- Job: lead a 4 kg robot, backing in, from the floor up to its washing station and hold it in place there.
- Datum: floor, centre line, and a cross line y = 0; y grows toward the station.
- Station base: front edge at y = 62, 415 wide. A basin 282 wide, with 25 corner radii, projects forward to y = 32. Its top plane is 10.5 high at y = 0 and rises 2.5° rearward.
- Joint to the base, separable by hand: notches 5.8 wide and 5.5 high at x = ±158, rising from the base's underside, which is open and 0.8 above the floor. Behind them are ribs from x = ±159 to ±167, with rear faces at y = 78.2.
- Robot: tyres 70 × 18, 230 apart, parked with the wheels standing at y = 3; up to 20 N each. Its caster ends near y = −143.
- A shoe under the robot climbs edges up to 4.5.
- Wet floor, detergent.
- 50,000 a year.

The ramp has to continue the base's plane down to an edge that the robot's shoe can climb. Carried on at 2.5° to y = −153, the plane is 3.8 mm high, under the 4.5 allowed, and the caster still stands on it.

It is injection moulded in ABS, which tolerates water and detergent. A 3 mm skin is open below, with ribs about 1.5 mm thick down to the floor. Two of them run under the tyre tracks, so wheel load goes straight down.

Shallow grooves, 1 mm deep, give wet tyres an edge to grip. Each tyre parks between low ribs: 1.3 mm high in front, where it rolls over, and 3 mm behind, where it stops. A slot of 32 × 8 mm lies near the front edge, where the caster comes to rest.

Two spring arms, 2 mm thick, hook 0.9 mm behind the base's ribs. Over about 16.4 mm of length that strains them by 1.5 × 2 × 0.9/16.4² = 1 %, which ABS takes repeatedly. The hooks' faces lean only 0.2 mm over their 0.9 mm, too little for a pull to open them against friction. To part the joint, lift the base's front edge by about 8 mm: the arms, 6 mm high, then come free below its notches and ribs.

The model, in CadQuery:

```python
"""Ramp."""

import math
import cadquery as cq

DRAFT = 0.6
TRACK = 230
SLOPE, SLOPE_Z, PARK_Y = 2.5, 10.5, 3  # the ramp's slope, its height at y = 0, and where the wheels stand
HALF = 207.5
SKIN = 3
RAMP_Y, RAMP_JOINT, RAMP_SHOULDER, RAMP_R = -153, 62, 193, 116
GRIP_X, GRIP_Y, GRIP_PITCH, GRIPS, GRIP = (108, 133, 158), -80, 9, 11, (21, 3.5)
RAMP_SLOT, RAMP_CLIP_X = (32, 8, -143), 158
CHOCK_X = (TRACK / 2 - 4.5, TRACK / 2 + 4.5)
BASIN = (138, 35)
BASIN_R = 22
TONGUE = (BASIN[0] + SKIN, BASIN[1] - SKIN, BASIN_R + SKIN)  # where the basin reaches into the ramp


def ramp_z(y):
    return SLOPE_Z + y * math.tan(math.radians(SLOPE))


GROUND = cq.Plane(
    origin=(0, PARK_Y, ramp_z(PARK_Y)),
    xDir=(1, 0, 0),
    normal=(0, -math.sin(math.radians(SLOPE)), math.cos(math.radians(SLOPE))),
)


def above(offset=0):
    """All that lies higher than so much over the ramp's plane."""
    return (
        cq.Workplane("YZ")
        .polyline([(-300, ramp_z(-300) + offset), (400, ramp_z(400) + offset), (400, 500), (-300, 500)])
        .close()
        .extrude(300, both=True)
    )


def ramp_plan(inset=0):
    gap = 0.3 + inset
    half = [
        (RAMP_SHOULDER - inset, RAMP_Y + inset),
        (HALF + 0.3 - inset, RAMP_JOINT - gap),
        (TONGUE[0] + gap, RAMP_JOINT - gap),
        (TONGUE[0] + gap, TONGUE[1] - gap),
    ]
    corners = half + [(-x, y) for x, y in reversed(half)]
    return (
        cq.Sketch()
        .polygon(corners + corners[:1])
        .vertices(">>Y[1]").fillet(TONGUE[2] + gap)
        .reset()
        .vertices("<X or >X").fillet(5 - inset)
        .reset()
        .vertices("<Y").fillet(RAMP_R - inset)
        .reset()
    )


width, depth, y = RAMP_SLOT
catch = RAMP_JOINT + 16.15

part = cq.Workplane("XY").placeSketch(ramp_plan()).extrude(20, taper=DRAFT).cut(above())
part = (
    part.faces(">Z")
    .edges()
    .filter(lambda edge: edge.Length() > 70 and edge.Center().y < 10)
    .chamfer(1)
)
part = part.cut(
    cq.Workplane("XY").placeSketch(ramp_plan(SKIN)).extrude(20, taper=DRAFT).cut(above(-SKIN))
)

# ribs
ribs = (
    cq.Workplane("XY", origin=(0, 0, 14))
    .pushPoints([(x, -50) for x in (-165, -TRACK / 2, -60, 0, 60, TRACK / 2, 165)])
    .rect(1.7, 300)
    .extrude(-14, taper=DRAFT)
)
cross_ribs = (
    cq.Workplane("XY", origin=(0, 0, 14))
    .pushPoints([(0, rib_y + 0.85) for rib_y in (-104, -58, PARK_Y)])
    .rect(500, 1.7)
    .extrude(-14, taper=DRAFT)
)
ribs = (
    ribs.union(cross_ribs)
    .intersect(cq.Workplane("XY").placeSketch(ramp_plan(1.2)).extrude(20))
    .cut(above(-1.5))
)
part = part.union(ribs)

# grips
grips = (
    cq.Sketch()
    .push([(side * x, GRIP_Y + GRIP_PITCH * k) for side in (1, -1) for x in GRIP_X for k in range(GRIPS)])
    .rect(*GRIP)
    .reset()
    .vertices()
    .fillet(1.2)
    .reset()
)
part = part.cut(cq.Workplane(GROUND).workplane(offset=1).placeSketch(grips).extrude(-2, taper=3))

# slot
slot = cq.Sketch().rect(width, depth).vertices().fillet(2).reset()
part = part.cut(cq.Workplane("XY").placeSketch(slot).extrude(10, taper=3).translate((0, y, 0)))

# each tyre parks between these, which square and hold the robot
for chock in (
    [(-15.2, -0.5), (-10, -0.5), (-10.3, 1.3), (-11.3, 1.3)],
    [(12, -0.5), (20, -0.5), (17, 3), (15, 3), (12.4, 1.9)],
):
    finger = (
        cq.Workplane("YZ")
        .polyline(chock)
        .close()
        .extrude(2.2, both=True)
        .intersect(cq.Workplane("XY", origin=(0, 0, -0.5)).rect(2.2, 900).extrude(3.5, taper=DRAFT))
    )
    for x in CHOCK_X:
        for side in (1, -1):
            part = part.union(finger.val().moved(cq.Location(GROUND) * cq.Location((side * x, 0, 0))))

# clips
stem = (
    cq.Workplane("XY")
    .polyline([(-1, RAMP_JOINT - 1), (1, RAMP_JOINT - 1), (1, catch + 1.85), (-1, catch + 1.85)])
    .close()
    .extrude(6, taper=DRAFT)
)
hook = (
    cq.Workplane("XY")
    .polyline([(-1, catch - 0.4 / 0.9), (1.9, catch + 0.2), (1.9, catch + 1), (0.2, catch + 5), (-1, catch + 5)])
    .close()
    .extrude(6, taper=DRAFT)
)
clip = stem.union(hook).translate((RAMP_CLIP_X, 0, 0))
part = part.union(clip).union(clip.mirror("YZ"))

result = part
```
